In a rover's steering gear six M3 screws on a 17 mm circle fix the thin cup of a strain wave set to its output shaft. The cup's boss is 23 mm across and 3 mm thick, with an 11 mm bore and 3.5 mm holes. This part goes between screw heads and boss, inside the cup, and spreads the clamp force so that friction alone carries 15 N m. The shaft's threads are 5.8 mm deep. Measured from the boss's upper face, a turning screw head hangs 11.5 mm above and must not be touched. The gear is greased and sealed; eight parts are made a year.

Under bare heads the boss would be pressed only at six small spots, round holes that are already oversize. A stiff ring makes that one even band.

It takes the boss's own outline, 23 mm outside and 11 mm inside, so it covers the whole clamped face and no more. The 3.4 mm holes then lie midway, with 1.3 mm of metal on either side, and the 5.5 mm heads seat fully.

Thickness is 4 mm. With the 3 mm boss a 12 mm screw enters the shaft by 5 mm, and the heads end 7 mm above the boss, 4.5 mm clear of the turning screw.

Class 12.9 screws at 3.4 kN hold 6 x 3,400 x 0.15 x 0.0085 = 26 N m, against 15 needed. I turn and drill the ring from stainless 303, which bears the heads better than aluminium, and tumble it so that no burr gets into the gear.

CAD program (build123d, mm):

```python
"""Clamp ring."""

import math
from dataclasses import dataclass
from types import SimpleNamespace
from build123d import *

CLEARANCE = {2.5: 2.9, 3: 3.4, 4: 4.5, 5: 5.5, 6: 6.6, 8: 9}
COUNTERBORE = {3: 6, 4: 8, 5: 10}
SUNK_HEAD = 2.24  # ISO 10642: head over thread
DOWN = (0, 0, -1)
CUP_BORE = 11
CUP_SCREWS = 6
CLAMP_RING_T = 4
BLOCK_W = 56
STEERING = SimpleNamespace(  # strain wave set of size 14, its housing, and a gearmotor of gearhead, motor and encoder
    spline_d=50, spline_w=6, spline_pcd=44, spline_screws=6, cup_d=35.5, cup_l=18.5, boss_d=23, boss_t=3, cup_pcd=17, cup_screw=3, cup_thread=5.8, wave_hub=14.6, wave_l=10, set_z=8,
    cup_z=47.5, cup_room=38, block_w=BLOCK_W, block_d=70, top=79, pitch=42, thread=13,
    motor_z=82, motor_room=23, head_room=26, pilot=12, motor_pcd=17, motor_screw=2.5, motor_thread=4, shaft=6, stages=((22, 28), (22, 49), (19, 6)))


@dataclass
class Holes:
    """Like holes: their mouths, the way into the metal, and their sizes."""
    at: list
    way: tuple
    d: float
    depth: float
    kind: str = "drilled"  # or tapped, reamed, bored
    through: bool = False
    thread: float = 0  # tapped length
    pitch: float = 0
    counterbore: tuple = None  # diameter, depth
    sink: float = 0  # diameter of the 90 degree mouth


def cleared(at, way, m, thick, head=0, sunk=False):
    return Holes(at, way, CLEARANCE[m], thick, through=True, counterbore=(COUNTERBORE[m], head) if head else None, sink=SUNK_HEAD * m * sunk)


def on_circle(pcd, count, z, start=0):
    turns = [math.radians(start + 360 * k / count) for k in range(count)]
    return [(pcd / 2 * math.cos(a), pcd / 2 * math.sin(a), z) for a in turns]


def half_section(points):
    """A face for revolving about z, from (radius, z) corners."""
    return Face(Wire.make_polygon([(r, 0, z) for r, z in points]))


def drill(*sets):
    """Cuts sets of holes into the part that is being built. Threads are plain, at their major diameter."""
    for holes in sets:
        r, lift = holes.d / 2, 0.5
        core = r - holes.pitch / 2
        mouth = max(holes.sink / 2, holes.counterbore[0] / 2 if holes.counterbore else r)
        corners = [(0, lift), (mouth, lift)]
        if holes.counterbore:
            corners += [(mouth, -holes.counterbore[1]), (r, -holes.counterbore[1])]
        elif holes.sink:
            corners += [(mouth, 0), (r, r - mouth)]
        if holes.through or holes.kind == "bored":
            corners += [(r, -holes.depth - lift * holes.through), (0, -holes.depth - lift * holes.through)]
        else:
            corners += [(r, -holes.thread), (core, -holes.thread)] if holes.thread else []
            corners += [(core, -holes.depth), (0, -holes.depth - core * math.tan(math.radians(20)))]
        with Locations(*[Plane(p, z_dir=-Vector(holes.way)).location for p in holes.at]):
            add(Solid.revolve(half_section(corners), 360, Axis.Z), mode=Mode.SUBTRACT)


ON = (Align.CENTER, Align.CENTER, Align.MIN)


def clamp_ring_holes(core):
    return cleared(on_circle(core.cup_pcd, CUP_SCREWS, CLAMP_RING_T), DOWN, core.cup_screw, CLAMP_RING_T)


core = STEERING

with BuildPart() as ring:
    Cylinder(core.boss_d / 2, CLAMP_RING_T, align=ON)
    Hole(CUP_BORE / 2)
    drill(clamp_ring_holes(core))

result = ring.part
```
